Design the main plate of a 250 g indoor quadcopter (200 a year), which carries every other part and must survive meeting a flat wall at 1 m/s. From its centre, in mm with x aft and y right, four motors hang beneath at (±39, ±39), each with M2 screws ahead, behind and at both sides on a 9 mm circle, a shaft end in the middle, a 63.5 mm propeller and 2.1 N of thrust; M2 guard posts meet it at (±73.5, ±29.7), (±35.3, ±74.6) and (0, ±39); and a board stack hangs on a 25.5 mm square of M2 screws, flush under a 30 mm wide battery with 15 mm straps at x = 1.5 and 23. More M2 screws hold the lamp (-81.3, ±11.5), whose foremost point is x = -92, the cameras (-60, ±5.7) and (-47.5, 0), and an antenna (60, ±6), whose 3.6 mm stem passes at x = 57.5, leaning 28° aft; leads pass at (36, -21.2), (-34.5, 0) and (-64, 0).

Everything meets this part in one plane, so a flat plate does it all: 2 mm FR4, drilled and routed, with countersinks for the four flush stack screws.

Rings of 34 mm inner and 37.5 mm outer radius keep a flat wall at least 5.7 mm from the blade tips. Arms 8 mm wide carry the thrust: 2.1 N x 33 mm / (8 x 2²/6 mm³) = 13 MPa at the deck's front edge. Spokes of 3 mm run from each motor pad to two of the ring's posts, where knocks arrive.

The deck is 41 mm wide, but 49 mm at the rear. There the arms run into the strap slots, and the extra width leaves up to 7.5 mm of plate outside the rear pair of slots. Windows take out material along the middle and let leads through.

A 3.5 mm wide bow reaches x = -94, 2 mm ahead of the lamp. The lamp's seat props it from behind.

The model, in CadQuery:

```python
"""Upper plate. Rings, spokes, arms, deck and bumper in one plate."""

import math
import cadquery as cq

SIDES = (-1, 1)
M2_CLEAR = 2.2
M2_SINK = 4.5
ROTOR_AT = 39  # 110 mm motor diagonal
RING_IN, RING_OUT = 34, 37.5
UPPER_T = 2
POST_CIRCLE = (RING_IN + RING_OUT) / 2
END_POST_ANGLE, SIDE_POST_ANGLE = -15, 96  # about the rotor, from the fore-and-aft line
POST_BOSS_R, WAIST_L, CORNER_R = 3.1, 11, 1.2
MOTOR_PAD_D, ARM_W, SPOKE_W, CLIP_HOLE_D = 15, 8, 3, 4.5
DECK_FRONT, DECK_REAR, DECK_W = -16, 41, 41
WING_FRONT, WING_W, WING_R = 21, 49, 3.5  # the deck's wider rear, which leads the rear arms' load round the strap slots
SPINE_W, TAIL_END = 20, 68
DECK_WINDOWS = ((-87, 7, 22), (-73.5, 6, 10), (-21, 10, 10), (0, 16, 16), (25.5, 18, 16))  # x, length, width
LEAD_WINDOWS = ((-34.5, 7, 7), (-64, 7, 5))  # x, length, width
BUMPER_X, BUMPER_W, BUMPER_R = -94, 3.5, 8  # the bow that meets a wall before the lamp and the pilot camera do
SEAT_REAR = -77.5  # of the lamp's seat
MOTOR_BOLTS = 9
STACK = 25.5
LAMP_X = -79
LAMP_FLOOR = 4.5
LAMP_FOOT_AT = 11.5
TILT_X = -47.5
MOUNT_SCREWS = ((-60, -5.7), (-60, 5.7), (TILT_X, 0))  # a key reaches them from below, between the rings of the lower guard that hangs on the posts
ANTENNA_X = 58
ANTENNA_LEAN = 28
HOLDER_SCREW_AT = (2, 6)
STEM_D = 3.6
BATTERY = (70, 30, 18)
STRAP_T = 1.2
STRAP_X = (1.5, 23)
STRAP_SLOT, STRAP_SLOT_Y = (16.4, 2.4), 15.8
SLEEVE = (10, 13)
PLUG_AT = (-7, -(BATTERY[1] + SLEEVE[0]) / 2 - STRAP_T, 51)
POWER_WIRE = 2.4
POWER_SLOT_AT, POWER_PITCH, POWER_PLAY = (36, PLUG_AT[1]), 2.6, 0.4  # where the power leads pass through the deck
POWER_SLOT = (POWER_PITCH + POWER_WIRE + POWER_PLAY, POWER_WIRE + POWER_PLAY)


def polar(radius, angle):
    return radius * math.cos(math.radians(angle)), radius * math.sin(math.radians(angle))


def quartered(x, y):
    """A point and its three mirror images: front left, front right, rear right, rear left."""
    return [(-x, -y), (-x, y), (x, y), (x, -y)]


def ring_post(angle):
    return tuple(ROTOR_AT + v for v in polar(POST_CIRCLE, angle))


ROTORS = quartered(ROTOR_AT, ROTOR_AT)
END_POSTS, SIDE_POSTS = quartered(*ring_post(END_POST_ANGLE)), quartered(*ring_post(SIDE_POST_ANGLE))
POSTS = [*END_POSTS, *SIDE_POSTS, (0, -ROTOR_AT), (0, ROTOR_AT)]
STACK_HOLES = quartered(STACK / 2, STACK / 2)
MOTOR_HOLES = [(x + u, y + v) for x, y in ROTORS for u, v in (polar(MOTOR_BOLTS / 2, 90 * k) for k in range(4))]
LAMP_FEET = [(LAMP_X - LAMP_FLOOR / 2, s * LAMP_FOOT_AT) for s in SIDES]
HOLDER_SCREWS = [(ANTENNA_X + HOLDER_SCREW_AT[0], s * HOLDER_SCREW_AT[1]) for s in SIDES]
DECK_SCREWS = [*MOUNT_SCREWS, *LAMP_FEET, *HOLDER_SCREWS]


def strip(a, b, width):
    """A straight band from a to b."""
    (ax, ay), (bx, by) = a, b
    angle = math.degrees(math.atan2(by - ay, bx - ax))
    middle = ((ax + bx) / 2, (ay + by) / 2)
    return cq.Sketch().push([middle]).rect(math.dist(a, b), width, angle).reset()


def sharp_corners(face):
    """The vertices at which an outline turns abruptly."""
    ends = [(edge.positionAt(t), edge.tangentAt(t)) for edge in face.Edges() for t in (0, 1)]
    corners = []
    for vertex in face.Vertices():
        a, b = [way for point, way in ends if (point - vertex.Center()).Length < 1e-4]
        if abs(a.dot(b)) < 0.9999:
            corners.append(vertex)
    return corners


def guard_rings():
    """Four rings, tied at their waists, with a boss for each post that doesn't stand in a waist."""
    waist_w = 2 * (ROTOR_AT - POST_CIRCLE)
    return (
        cq.Sketch()
        .push(ROTORS).circle(RING_OUT).reset()
        .push([(-ROTOR_AT, 0), (ROTOR_AT, 0)]).rect(WAIST_L, waist_w).reset()
        .push([(0, -ROTOR_AT), (0, ROTOR_AT)]).rect(waist_w, WAIST_L).reset()
        .push([*END_POSTS, *SIDE_POSTS]).circle(POST_BOSS_R).reset()
        .clean()
        .push(ROTORS).circle(RING_IN, mode="s").reset()
        .clean()
    )


def bumper():
    """A bow from one front post to the other."""
    x, y = END_POSTS[1]
    bow = cq.Sketch()
    for inset, mode in ((0, "a"), (BUMPER_W, "s")):
        front = BUMPER_X + inset
        outline = (
            cq.Sketch()
            .rect(x - front, 2 * (y + POST_BOSS_R - inset))
            .vertices("<X").fillet(BUMPER_R - inset).reset()
        )
        bow.push([((front + x) / 2, 0)]).face(outline, mode=mode).reset()
    return bow


def upper_outline():
    plate = guard_rings().push(ROTORS).circle(MOTOR_PAD_D / 2).reset()
    for rotor, end, side in zip(ROTORS, END_POSTS, SIDE_POSTS):
        plate.face(strip((0, 0), rotor, ARM_W))
        plate.face(strip(rotor, end, SPOKE_W))
        plate.face(strip(rotor, side, SPOKE_W))
        plate.clean()
    plate.face(strip((DECK_FRONT, 0), (WING_FRONT + WING_R, 0), DECK_W))
    wing = cq.Sketch().rect(DECK_REAR - WING_FRONT, WING_W).vertices().fillet(WING_R).reset()
    plate.push([((WING_FRONT + DECK_REAR) / 2, 0)]).face(wing).reset()
    plate.face(strip((LAMP_X, 0), (TAIL_END, 0), SPINE_W)).clean()
    # the lamp's seat also props the bumper
    plate.face(bumper())
    plate.face(strip((BUMPER_X, 0), (SEAT_REAR, 0), 2 * (LAMP_FOOT_AT + POST_BOSS_R))).clean()
    for x, length, width in DECK_WINDOWS + LEAD_WINDOWS:
        plate.push([(x, 0)]).rect(length, width, mode="s").reset()
    face = plate.clean().faces().val()
    return face.fillet2D(CORNER_R, sharp_corners(face))


plate = (
    cq.Workplane(obj=cq.Solid.extrudeLinear(upper_outline(), cq.Vector(0, 0, UPPER_T)))
    .pushPoints([(x, s * STRAP_SLOT_Y) for x in STRAP_X for s in SIDES])
    .slot2D(*STRAP_SLOT)
    .cutThruAll()
    .pushPoints([POWER_SLOT_AT])
    .slot2D(*POWER_SLOT)
    .cutThruAll()
    .pushPoints([(ANTENNA_X - UPPER_T / 2 * math.tan(math.radians(ANTENNA_LEAN)), 0)])
    .slot2D(STEM_D + 3, STEM_D + 1)
    .cutThruAll()
)

result = (
    plate.copyWorkplane(cq.Workplane("XY", origin=(0, 0, UPPER_T)))
    .pushPoints([*POSTS, *MOTOR_HOLES, *DECK_SCREWS])
    .hole(M2_CLEAR)
    .pushPoints(ROTORS)
    .hole(CLIP_HOLE_D)
    .pushPoints(STACK_HOLES)
    .cskHole(M2_CLEAR, M2_SINK, 90)
)
```
